In a power supply's case, two 40 x 40 x 15 fans blow forward and need a bulkhead that holds them and parts suction from pressure, up to 115 Pa; 20,000 a year. From the case's middle, front and underside, the fans centre on (30.6, 113.5) and (-30.6, 189), z 20.5, with 3.5 holes 32 apart in 3 mm flanges. The walls' inner faces are at x ±51.85, the floor at z 1, the roof at z 40 but 39.6 in a sunk field round (0, 147). Both sheets have a window at each fan, which reaches 0.5 into them. Between the fans a circuit board's top lies at z 6.6; foam seals below it. The board is notched round each fan and its plate. Thread-forming 3 x 8 screws enter through the 1 mm walls at z 33: right y 103, left y 178.5. A dimple in the roof presses down to z 39 at (-30.6, 174.5). An upright card 1.6 thick, middle plane x 46.05, ends at y 100 and needs steadying.

Staggered fans make the bulkhead a Z: a plate before each fan and a slanting web between them. One moulding in flame-retardant PC-ABS does it, with walls of 1.6. The mould parts along the middle of the web, whose upper and lower edges are ridged to give draft.

The web starts 0.2 above the board and ends 0.2 under the roof's sunk field. Each plate has a 36 mm opening, flattened to 32 high so that at least 3.3 of plate remains above and below it. Each fan hangs on two 3.3 pegs at the top, 2.8 long to stay within its flange, and is bolted through two 3.4 holes at the bottom.

A lug before each plate takes the wall screw in a 2.5 hole. These two holes are the only undercuts and need a side pin each. On the right lug a small fork with a 2 mm gap reaches 2.3 over the card's edge. On the left plate a tongue with its top at z 39 meets the roof's dimple, which holds the carrier down.

The model, in FreeCAD:

```python
"""Fan carrier."""

import math

import FreeCAD as App
import Part
from FreeCAD import Vector

W = 108
H = 41
T, BEND_R = 1, 0.8  # all sheet, and its inside radius
NEST = 0.15  # play on each side between parts that go into each other
BASE_W = W - 2 * (T + NEST)
WALL_X = BASE_W / 2 - T  # the walls' inner faces
DIMPLE_H = 1
PANEL_H = 0.4
M3_CLEAR = 3.4
FAN_T = 15
FAN_PITCH = 32
FANS = [(30.6, 113.5), (-30.6, 189)]  # x, y
FAN_Z = H / 2
FAN_SCREWS, FAN_PEGS = ([(side * FAN_PITCH / 2, way * FAN_PITCH / 2) for side in (-1, 1)] for way in (-1, 1))  # screwed below, located above
PEG_D, PEG_L = 3.3, 2.8
CARRIER_T, CARRIER_X, CARRIER_GAP = 1.6, (9.5, WALL_X - NEST), 0.2
CARRIER_TOP = H - T - CARRIER_GAP
CARRIER_BORE, CARRIER_BORE_H = 36, 32
PLATE_Y = [y - FAN_T / 2 - CARRIER_T for _, y in FANS]  # the plates' front faces; fans and leads lie behind them
WEB_Y = [PLATE_Y[0] + CARRIER_T, PLATE_Y[1]]
LUG, LUG_Z, LUG_HOLE, LUG_DEEP = (9.5, 4.2, 6), 33, 2.5, 7.7  # a lug before each plate is screwed to its wall
LUG_Y = [y + CARRIER_T - LUG[2] / 2 for y in PLATE_Y]
TONGUE, FORK, FORK_GAP = (8, 8, 1.4), (1.5, 2.5, 4), 2
BOARD_Z = 5
BOARD_T = 1.6
BOARD_TOP = BOARD_Z + BOARD_T
CONTROL_AT = (44, 73)
PIN_STRIP = 2.5
CONTROL_X = CONTROL_AT[0] + (PIN_STRIP + BOARD_T) / 2  # the card's middle plane


def flatted(d, flats):
    """A circle with a flat above and below."""
    r, v = d / 2, flats / 2
    u = math.sqrt(r**2 - v**2)
    return Part.Face(
        Part.Wire(
            [
                Part.Arc(Vector(u, 0, -v), Vector(r, 0, 0), Vector(u, 0, v)).toShape(),
                Part.LineSegment(Vector(u, 0, v), Vector(-u, 0, v)).toShape(),
                Part.Arc(Vector(-u, 0, v), Vector(-r, 0, 0), Vector(-u, 0, -v)).toShape(),
                Part.LineSegment(Vector(-u, 0, -v), Vector(u, 0, -v)).toShape(),
            ]
        )
    )


def drafted(x, y, z, size, taper):
    """A block that stands forward from y, centred on x and z, and narrows to its front."""
    dx, dy, dz = size[0] / 2, size[1], size[2] / 2
    d = dy * math.tan(math.radians(taper))
    return Part.makeWedge(
        x - dx + d, y - dy, z - dz + d, z - dz, x - dx,
        x + dx - d, y, z + dz - d, z + dz, x + dx,
    )


# where each screw enters, and which way it goes
CARRIER_SCREWS = [(Vector(side * BASE_W / 2, y, LUG_Z), Vector(-side, 0, 0)) for side, y in zip((1, -1), LUG_Y)]

inner, outer = CARRIER_X
low, high = BOARD_TOP + CARRIER_GAP, CARRIER_TOP - PANEL_H
run = Vector(-2 * inner, WEB_Y[1] - WEB_Y[0], 0)
through = run * (CARRIER_T / run.y)
back = Vector(0, CARRIER_T, 0)

# the web passes over the board; its edges are ridged for draft
half = CARRIER_T / 2
start = Vector(inner, WEB_Y[0], 0) - through
outline = [(0, low), (half, low + 0.2), (half, high - 0.2), (0, high), (-half, high - 0.2), (-half, low + 0.2), (0, low)]
web = Part.Face(Part.makePolygon([start + Vector(u, 0, v) for u, v in outline]))
carrier = web.extrude(run + through * 2)

for side, (x, _), y, (entry, inward) in zip((1, -1), FANS, PLATE_Y, CARRIER_SCREWS):
    plate = Part.makeBox(
        outer - inner, CARRIER_T, CARRIER_TOP - T, Vector(side * (inner + outer) / 2 - (outer - inner) / 2, y, T)
    )
    corners = [e for e in plate.Edges if abs(e.tangentAt(e.FirstParameter).y) > 0.9]
    plate = plate.makeFillet(BEND_R, corners)
    plate = plate.cut(flatted(CARRIER_BORE, CARRIER_BORE_H).translated(Vector(x, y, FAN_Z)).extrude(back))
    for u, v in FAN_SCREWS:
        plate = plate.cut(Part.makeCylinder(M3_CLEAR / 2, CARRIER_T, Vector(x + u, y, FAN_Z + v), Vector(0, 1, 0)))
    pegs = [
        Part.makeCone(
            PEG_D / 2, PEG_D / 2 - 0.1, PEG_L, Vector(x + u, y + CARRIER_T, FAN_Z + v), Vector(0, 1, 0)
        )
        for u, v in FAN_PEGS
    ]
    lug_x = side * (outer - LUG[0] / 2)
    lug = [
        Part.makeBox(LUG[0], CARRIER_T, LUG[2], Vector(lug_x - LUG[0] / 2, y, LUG_Z - LUG[2] / 2)),
        drafted(lug_x, y, LUG_Z, LUG, 1),
    ]
    carrier = carrier.multiFuse([plate] + pegs + lug)
    carrier = carrier.cut(Part.makeCylinder(LUG_HOLE / 2, T + NEST + LUG_DEEP, entry, inward))

# this fork steadies the control card's edge
fork = [
    drafted(CONTROL_X + side * (FORK_GAP + FORK[0]) / 2, PLATE_Y[0] - LUG[1], LUG_Z, FORK, 2) for side in (-1, 1)
]

# the cover's dimple bears on this tongue
tongue = drafted(FANS[1][0], PLATE_Y[1], H - T - DIMPLE_H - TONGUE[2] / 2, TONGUE, 0.5)

result = carrier.multiFuse(fork + [tongue]).removeSplitter()
Part.show(result)
```
